Between a trolley's 0.4 kW motor and its reducer, this end shield centres both and carries the rotor's front bearing, which takes 0.5 kN from an overhung pinion and 1.2 kN at starting. Measured from the reducer's face into the motor: the reducer has a 70 mm recess 8.5 mm deep and four M6 holes evenly spaced on a 132 mm circle, the first at 45 degrees; the motor frame begins at 10 mm with a 106 mm bore and four M5 holes evenly spaced on the same circle, the first at 0 degrees; the roller bearing, 47 mm outside and 14 mm wide, starts at 2 mm, with a 1 mm grease baffle behind it. A 20 x 35 x 6 mm lip seal must keep the reducer's grease out, the bearing's inner ring creeps up to 3 mm toward it as the brake wears, and the air gap is only 0.45 mm. The wings on the rotor's cage, 63 mm across, begin at 24 mm and creep with the ring. Make 2000 a year.

An even air gap is the hard part, so the spigot for the frame and the bearing seat are turned in one chucking. Grey iron, cast with its hole, gives a stiff body for that. The flange is 148 mm across and 10 mm thick. Toward the reducer a 69.94 mm register stands out 8 mm, half a millimetre short of the recess floor. The seal sits flush in its nose, 4 mm from the bearing, so the creeping ring never touches it. A sharp mouth would shave the rubber as the seal is pressed in, so its bore opens with a lead-in 0.8 mm long at 20 degrees. Toward the motor a 60 mm hub reaches 21 mm from the face and holds bearing, baffle and a circlip groove. It leaves the rotor's wings only 3 mm if they begin at 24 mm, so at full creep they would touch its end while the brake is still stopping them. The hub has just 2.1 mm beyond its groove and can't be cut back, so the cage's designer is asked to cast the wings 1 mm shorter: from 25 mm, they stay 1 mm clear of the hub at full creep. The frame's spigot is 4 mm long. The M5 screws go in from the reducer's side, with their heads sunk 6 mm, so that the flange lies flat on the reducer.

CAD program (build123d, mm):

```python
"""Travel drive shield."""

from math import cos, radians, sin
from build123d import *

FIT = 0.06  # off a spigot or a sliding seat
CAST_FILLET = 3
CLEARANCE = {4: 4.5, 5: 5.5, 6: 6.6, 8: 9}
CUT = Mode.SUBTRACT
BEARING = {"6008": (40, 68, 15), "6204": (20, 47, 14), "6208": (40, 80, 18),
           "6304": (20, 52, 15), "6305": (25, 62, 17), "61904": (20, 37, 9), "61926": (130, 180, 24),
           "NJ213": (65, 120, 23), "NJ307": (35, 80, 21), "NJ1010": (50, 80, 16), "NU204": (20, 47, 14), "NU207": (35, 72, 17),
           "51105": (25, 42, 11), "51106": (30, 47, 11), "51108": (40, 60, 13)}
MAIN = (0, 0)

class TRAVEL_MOTOR:
    """The motor's sizes that shape this shield; stations run from the reducer's face."""
    bore_d, flange = 106, (10, 20)
    tie_r, tie_d = 66, 5
    roller, front_bearing = "NU204", 2
    clip_t, clip_d = 1.75, 49.5


TRAVEL_SEAL, TRAVEL_SEAL_GAP = (20, 35, 6), 4  # shaft, seat and width; the room in which the rotor and its bearing ring follow a wearing lining
TRAVEL_NOSE = TRAVEL_MOTOR.front_bearing - TRAVEL_SEAL_GAP - TRAVEL_SEAL[2]
SEAL_MOUTH_L, SEAL_MOUTH_DEPTH = 0.8, 0.29  # a lead-in of 20 degrees, so that the bore doesn't shave the seal's rubber
BAFFLE_T = 1
SPIGOT_L = 4
REDUCER_SPIGOT_D = 70
TRAVEL_FLANGE_R = 74
TRAVEL_BOLT_R = 66


def polar(r, angle):
    return r * cos(radians(angle)), r * sin(radians(angle))


def ring_of(r, angles):
    return [polar(r, angle) for angle in angles]


def evenly(count, start=0):
    return [start + k * 360 / count for k in range(count)]


DIAGONALS = evenly(4, 45)
TRAVEL_BOLTS = ring_of(TRAVEL_BOLT_R, DIAGONALS)


def outline(*corners):
    """A polygon; a third number rounds that corner."""
    with BuildSketch(mode=Mode.PRIVATE) as sketch:
        Polygon(*[corner[:2] for corner in corners], align=None)
        for x, y, radius in [corner for corner in corners if len(corner) == 3]:
            fillet(sketch.vertices().sort_by_distance((x, y, 0))[0], radius)
    return sketch.sketch


def half_section(*corners):
    """Radii and stations of a piece that is round about z."""
    return Plane.XZ * outline(*corners)


def boss(d, start, end, at=(MAIN,), mode=Mode.ADD):
    """Round bosses between two stations, at points or places."""
    with Locations(*at), Locations((0, 0, (start + end) / 2)):
        Cylinder(d / 2, end - start, mode=mode)


def bore(d, start, end, at=(MAIN,)):
    boss(d, start, end, at, CUT)


def roller_seat(m, start, end, baffle=0):
    """A seat that opens into the motor, with its DIN 472 groove."""
    _, outside, width = BEARING[m.roller]
    bore(outside, start, end)
    bore(m.clip_d, start + width + baffle, start + width + baffle + m.clip_t + 0.15)


def tie_holes(m):
    bore(CLEARANCE[m.tie_d], -5, m.flange[0], ring_of(m.tie_r, evenly(4)))
    bore(tie_head(m), -5, tie_seat(m), ring_of(m.tie_r, evenly(4)))


def tie_head(m):
    return m.tie_d * 1.5 + 2.5


def tie_seat(m):
    return m.flange[0] - m.tie_d + 1


def shield_spigot(m):
    """From the flange's face over the spigot that enters the frame."""
    r, face = (m.bore_d - FIT) / 2, m.flange[0]
    return [(r, face), (r, face + SPIGOT_L - 1), (r - 1, face + SPIGOT_L), (r - 5, face + SPIGOT_L)]


m = TRAVEL_MOTOR
register, face = (REDUCER_SPIGOT_D - FIT) / 2, m.flange[0]
with BuildPart() as part:
    revolve(half_section((0, TRAVEL_NOSE), (register - 1, TRAVEL_NOSE), (register, TRAVEL_NOSE + 1), (register, 0), (TRAVEL_FLANGE_R, 0), (TRAVEL_FLANGE_R, face),
                         *shield_spigot(m), (m.bore_d / 2 - 6, face - 1, 2), (31, face - 1, CAST_FILLET), (30, face + 11), (0, face + 11)), Axis.Z)
    bore(TRAVEL_SEAL[1], TRAVEL_NOSE, face)
    revolve(half_section((0, TRAVEL_NOSE), (TRAVEL_SEAL[1] / 2 + SEAL_MOUTH_DEPTH, TRAVEL_NOSE), (TRAVEL_SEAL[1] / 2, TRAVEL_NOSE + SEAL_MOUTH_L),
                         (0, TRAVEL_NOSE + SEAL_MOUTH_L)), Axis.Z, mode=CUT)
    roller_seat(m, m.front_bearing, face + 11, BAFFLE_T)
    bore(6.6, 0, face, TRAVEL_BOLTS)
    tie_holes(m)

result = part.part
```
